- Closes one side of a robot's shoulder. The two sides are alike, each the other turned half round about the vertical.
- Datum: the shoulder's level axis, and the flat seam 72 mm from the middle plane.
- The casting's edge at the seam is a half round of about 64 mm radius over the axis. It narrows to about 86 mm wide at a ledge 127 mm below.
- M3 threads in the seam plane: three at 53.5 mm from the axis (front, top, back), two at ±50 mm and 77 mm below, two at ±28 mm and 115 mm below.
- Underneath, on one side, a reducer 88 mm across stands 7 mm proud of the seam, and round it twelve M4 screw heads stand 4 mm proud on a 104 mm circle, the first 15° from level; on the other, a moving cable reaches 11 mm beyond the seam.
- Stay within 120 mm of the vertical turning axis.
- Knocks and handling only, dry indoor use.
- Needed: 3,000 a year.

Because the two sides match by a half turn, one symmetrical shape does for both, and 3,000 a year come from one die. It is an open shell that pulls straight off the seam plane, which suits die casting in A380 with painting afterwards.

The wall is 2.5 mm. The crown stands 93 mm from the middle plane, 21 mm beyond the seam, so about 18 mm is free inside and the cable's 11 mm clears. The outside carries on the casting's own curve, and its farthest point lies about 100 mm from the turning axis.

Seven screws sit in wells 6.4 mm wide at the bottom, where a 5.5 mm head rests on a 2.5 mm floor. The wells widen outward by 3° a side so the die lets go. Each boss is joined to the side wall next to it, the top one to the wall above. The lower edge slopes by the same 3° and stops 0.4 mm above the ledge, which keeps the joint from binding.

The part in build123d (millimetres):

```python
"""Shoulder cover, drawn in its place on the robot: the shoulder's axis runs along y at z = 345, the seam is at y = 72, and z is the vertical turning axis."""

import math
from functools import cache
from types import SimpleNamespace as Sizes
from build123d import *

X, Y, Z = Vector(1, 0, 0), Vector(0, 1, 0), Vector(0, 0, 1)
SIDES = (1, -1)
ON_FACE = (Align.CENTER, Align.CENTER, Align.MIN)
SHOULDER_Z = 345
CLEAR = {2: 2.4, 2.5: 2.9, 3: 3.4, 4: 4.5, 5: 5.5, 6: 6.6, 10: 11}
TURRET_ROWS = [(180, -80, 80, 80, 0), (205, -79, 79, 81, 0.12), (232, -76, 76, 85, 0.42), (260, -73, 73, 89, 0.66),
               (290, -71, 71, 92, 0.8), (318, -70, 70, 93, 0.85), (SHOULDER_Z, -70, 70, 93, 0.86)]
TURRET = Sizes(bottom=182, floor=195, hat=200, wall=9, gap=56, cast=57, seat=63, seam=72, ledge=218, eye_z=205, eye_y=86,
               slot=[(-95, 189), (20, 275), (95, 258)], screw_r=53.5, screws=[(50, 268), (28, 230)],
               pad=136, lip=[(27, 223), (43, 260), (50, 290)], clip=(-15, 268), earth=Vector(20, -66, 278))
COVER = Sizes(wall=2.5, floor=2.5, well=6.4, boss=10.5, draft=3, reveal=0.4)


def facing(spot, out):
    """The place at spot whose z points along out."""
    return Plane(Vector(spot), x_dir=Y if abs(out.X) > 0.9 else X, z_dir=out).location


def moved(spots, step):
    return [Vector(spot) + step for spot in spots]


def polar(r, angle):
    return r * math.cos(math.radians(angle)), r * math.sin(math.radians(angle))


def on_side(points, y):
    return [Vector(x, y, z) for x, z in points]


SHOULDER_SCREWS = [(x, SHOULDER_Z + z) for x, z in (polar(TURRET.screw_r, a) for a in (0, 90, 180))]
SHOULDER_SCREWS += [(s * x, z) for x, z in TURRET.screws for s in SIDES]
SHOULDER_TIES = (0, 90, 180, 0, 180, 0, 180)


def rounds(spots, out, d, length, mode=Mode.ADD, draft=0):
    """Round bosses or holes that stand on the spots."""
    with Locations(*[facing(spot, out) for spot in spots]):
        if draft:
            Cone(d / 2, d / 2 - length * math.tan(math.radians(draft)), length, align=ON_FACE, mode=mode)
        else:
            Cylinder(d / 2, length, align=ON_FACE, mode=mode)


def beyond(spot, out):
    """Takes away all that lies beyond a plane."""
    with Locations(facing(spot, out)):
        Box(1000, 1000, 500, align=ON_FACE, mode=Mode.SUBTRACT)


def lugs(spots, ties, out, d, length, draft=0):
    """Leaves screw bosses standing in a room, each tied to its wall."""
    with BuildSketch(Plane(facing(spots[0], out))) as outline:
        for spot, tie in zip(spots, ties):
            here = (facing(spots[0], out).inverse() * Pos(spot)).position
            with Locations(Pos(here.X, here.Y) * Rot(0, 0, -tie if out.Y > 0 else tie) * Pos(12, 0)):
                SlotCenterToCenter(24, d)
    extrude(outline.sketch, length, dir=out, taper=-draft, mode=Mode.SUBTRACT)


def half_section(z, back, front, half, full, way):
    """The front (way = 1) or back half of a crowned section with round corners."""
    points = []
    for k in range(-12, 13):
        t = math.radians(7.5 * k)
        t += 0.12 * full * math.sin(4 * t)
        r = math.sqrt(2 / (1 + math.sqrt(1 - full * math.sin(2 * t) ** 2)))
        draft = 1 - 0.3 * max(0, full - 0.9) * abs(math.sin(t))  # stays 1 on this cover: it acts only where full is over 0.9
        points.append(Vector((back + front) / 2 + way * (front - back) / 2 * draft * r * math.cos(t), half * r * math.sin(t), z))
    return Edge.make_spline(points, [X * way, -X * way], parameters=list(range(len(points))))


def skin(rows, end, wall=0):
    """A loft through the rows, closed at rows[end] by a barrel about the joint; with a wall, the room in it."""
    rows = [(z, back + wall, front - wall, half - wall, full) for z, back, front, half, full in rows]
    trunk = Solid.make_loft([Wire([half_section(*row, way) for way in SIDES]) for row in rows])
    z, half = rows[end][0], rows[end][3]
    section = Face(Wire([half_section(*rows[end], 1), Edge.make_line((0, half, z), (0, -half, z))]))
    return trunk.fuse(Solid.revolve(section, 180, Axis(Z * z, -Y if end else Y)), glue=True, tol=1e-3)


def cover_room(inner, spots, ties, out):
    with BuildPart() as room:
        add(inner)
        lugs(moved(spots, -out * 2), ties, out, COVER.boss, 30, COVER.draft)
    return room.part


def screw_wells(spots, out, mode=Mode.SUBTRACT):
    rounds(moved(spots, out * COVER.floor), out, COVER.well, 25, mode, -COVER.draft)
    rounds(spots, out, CLEAR[3], COVER.floor, mode, -2 * COVER.draft)


def cover(form, room, spots, out):
    with BuildPart() as shell:
        add(form)
        add(room, mode=Mode.SUBTRACT)
        screw_wells(spots, out)
    return shell.part


def skin_share(body, *planes):
    with BuildPart() as share:
        add(body)
        for spot, out in planes:
            beyond(spot, out)
    return share.part


@cache
def shoulder_cover_shapes():
    spots, foot = on_side(SHOULDER_SCREWS, TURRET.seam), Vector(0, TURRET.seam, TURRET.ledge + COVER.reveal)
    down = (-Z).rotate(Axis.X, COVER.draft)
    form = skin_share(skin(TURRET_ROWS, -1), (foot, -Y), (foot, down))
    inner = skin_share(skin(TURRET_ROWS, -1, COVER.wall), (foot - Y, -Y), (foot + Z * COVER.wall, down))
    return form, cover_room(inner, spots, SHOULDER_TIES, Y), spots, Y


result = cover(*shoulder_cover_shapes())
```
